- Job: close the top of a toy truck's chassis tray and locate what stands on it. 100,000 a year.
- Datum: x from the centre line, y forward from the rear axle, z from the floor.
- Tray: rim at z = 25.5, x = ±16, y = −21 to 82.5, corners cut by 2.5 mm, walls 1.4 mm. Bulkheads 1 mm thick stand at y = −12 and 74.5, up to z = 25.2. Screw towers reach z = 31.6 at (0, −12), (±7.5, 29) and (0, 74.5).
- Above: posts at the same four points, each with a 4.8 mm dowel that ends at z = 31.8. Steel screws of 2.9 mm pass through.
- Seats: 3.0 mm blind holes at (±8, 52). Cab tongue, 1.5 mm thick: a 2.9 mm hole at (0, 29).
- Webs 1.4 mm thick come down onto the tray's end walls: at x = ±5.4 behind y = −15, and at x = ±11 ahead of y = 75.8.
- A child leans on the truck with 110 N, which comes down through the posts.

The towers below and the posts above meet through this piece, so its top is a 1.4 mm wall clamped between them, and the lean passes straight through. It is an ABS moulding from two plates, parted on its rim.

Four lugs reach 2.5 mm below the rim, into the corners between the tray's sides and its outer bulkheads. They locate the cover both ways without screws of its own. The post holes are 5.0 mm for the 4.8 mm dowels, so the loose stack stays in line until it is screwed together. Three pegs, 2.7 mm across and 4 mm high, take the seats and the cab's tongue.

Slots 2.4 mm wide let the four webs down onto the tray's walls. Three windows, 24 mm wide, lie where nothing bears. They save about 1160 mm² of wall, some 1.7 g a truck. All openings are formed along the draw, so the mould needs no slides.

The model, in CadQuery:

```python
"""Chassis cover. Closes the tray, in which four lugs locate it both ways; its holes and pegs locate the deck, the cab and the seats."""

import cadquery as cq

WALL, RIB = 1.4, 1
DRAFT = 1
LAP = 1  # how far a feature reaches into the one that it grows from
FAR = 70  # reach of a cut that goes right through
DOWEL_D = 4.8
DOWEL_FIT = 0.2
REAR_POSTS, MID_POSTS, NOSE_POSTS = [(0, -12)], [(-7.5, 29), (7.5, 29)], [(0, 74.5)]
POSTS = REAR_POSTS + MID_POSTS + NOSE_POSTS
CHASSIS_HALF, CHASSIS_REAR, CHASSIS_CORNER, CHASSIS_EDGE = 16, -21, 2.5, 0.8
CHASSIS_FRONT = 82.5
CHASSIS_SEAM = 25.5
CHASSIS_TOP = 33
BULKHEAD_T = 1
LUG_OFFSET, COVER_LUG_DROP = BULKHEAD_T / 2 + WALL / 2 + 0.1, 2.5
COVER_LUGS = [REAR_POSTS[0][1] + LUG_OFFSET, NOSE_POSTS[0][1] - LUG_OFFSET]  # in the corners between the tray's sides and its outer bulkheads
COVER_WINDOWS, COVER_WINDOW_HALF = ((-1, 24), (38, 48), (56, 69.5)), 12  # they save plastic under the deck and the seats
SEAT_PEGS, CAB_PEG, PEG_D, PEG_H = [(-8, 52), (8, 52)], (0, MID_POSTS[0][1]), 2.7, 4
KEEL_X = 5.4
KEEL_HOOK_END = -15
WEB_X = 11
WEB_REAR = 75.8


def block(x0, x1, y0, y1, z0, z1, corner=0):
    """A block that stands on its outline at z0 and tapers toward z1; corner is the radius of its corners."""
    plan = cq.Sketch().rect(x1 - x0, y1 - y0)
    if corner:
        plan = plan.vertices().fillet(corner).reset()
    return (
        cq.Workplane("XY", origin=((x0 + x1) / 2, (y0 + y1) / 2, z0))
        .placeSketch(plan)
        .extrude(z1 - z0, taper=DRAFT)
    )


def cover_slots():
    """They let the deck's keels and the bumper's webs down onto the tray's end walls."""
    half, top, foot = WALL / 2 + 0.5, CHASSIS_TOP + 0.1, CHASSIS_SEAM - 0.1
    keel = block(KEEL_X - half, KEEL_X + half, CHASSIS_REAR - LAP, KEEL_HOOK_END + 0.5, top, foot)
    web = block(WEB_X - half, WEB_X + half, WEB_REAR - 0.4, CHASSIS_FRONT + LAP, top, foot)
    return keel.union(web).mirror("YZ", union=True)


def chassis_shell(end, inset=0):
    """The cover's outside from the seam to its end, or the room in it."""
    x, y0, y1, c = CHASSIS_HALF, CHASSIS_REAR, CHASSIS_FRONT, CHASSIS_CORNER
    plan = (
        cq.Workplane("XY", origin=(0, 0, CHASSIS_SEAM))
        .polyline([(c - x, y0), (x - c, y0), (x, y0 + c), (x, y1 - c), (x - c, y1), (c - x, y1), (-x, y1 - c), (-x, y0 + c)])
        .close()
    )
    if inset:
        return plan.offset2D(-inset, "intersection").extrude(end - CHASSIS_SEAM - inset, taper=DRAFT)
    return plan.extrude(end - CHASSIS_SEAM, taper=DRAFT).faces(">Z").edges().chamfer(CHASSIS_EDGE)


inside, root, tip, half = CHASSIS_HALF - WALL, CHASSIS_TOP - LAP, CHASSIS_SEAM - COVER_LUG_DROP, WALL / 2
lug = [(inside - 3, root), (inside + 0.5, root), (inside + 0.5, CHASSIS_SEAM), (inside - 0.1, CHASSIS_SEAM), (inside - 0.5, tip), (inside - 2.5, tip)]

cover = chassis_shell(CHASSIS_TOP).cut(chassis_shell(CHASSIS_TOP, WALL))

for y in COVER_LUGS:
    edge_on = [(y - half - 0.08, root), (y + half + 0.08, root), (y + half, tip + LAP), (y + half - 0.3, tip), (y - half + 0.3, tip), (y - half, tip + LAP)]
    right = (
        cq.Workplane("XZ", origin=(0, y + RIB, 0))
        .polyline(lug)
        .close()
        .extrude(2 * RIB)
        .intersect(cq.Workplane("YZ").polyline(edge_on).close().extrude(FAR))
    )
    cover = cover.union(right).union(right.mirror("YZ"))

pegs = (
    cq.Workplane("XY", origin=(0, 0, CHASSIS_TOP))
    .pushPoints([*SEAT_PEGS, CAB_PEG])
    .circle(PEG_D / 2)
    .extrude(PEG_H)
    .faces(">Z")
    .edges()
    .chamfer(0.4)
)
cover = cover.union(pegs)

post_holes = (
    cq.Workplane("XY", origin=(0, 0, CHASSIS_SEAM))
    .pushPoints(POSTS)
    .circle((DOWEL_D + DOWEL_FIT) / 2)
    .extrude(CHASSIS_TOP + LAP - CHASSIS_SEAM)
)
cover = cover.cut(post_holes).cut(cover_slots())

for rear, front in COVER_WINDOWS:
    cover = cover.cut(block(-COVER_WINDOW_HALF, COVER_WINDOW_HALF, rear, front, CHASSIS_TOP, CHASSIS_TOP - 2 * WALL, 2))

result = cover
```
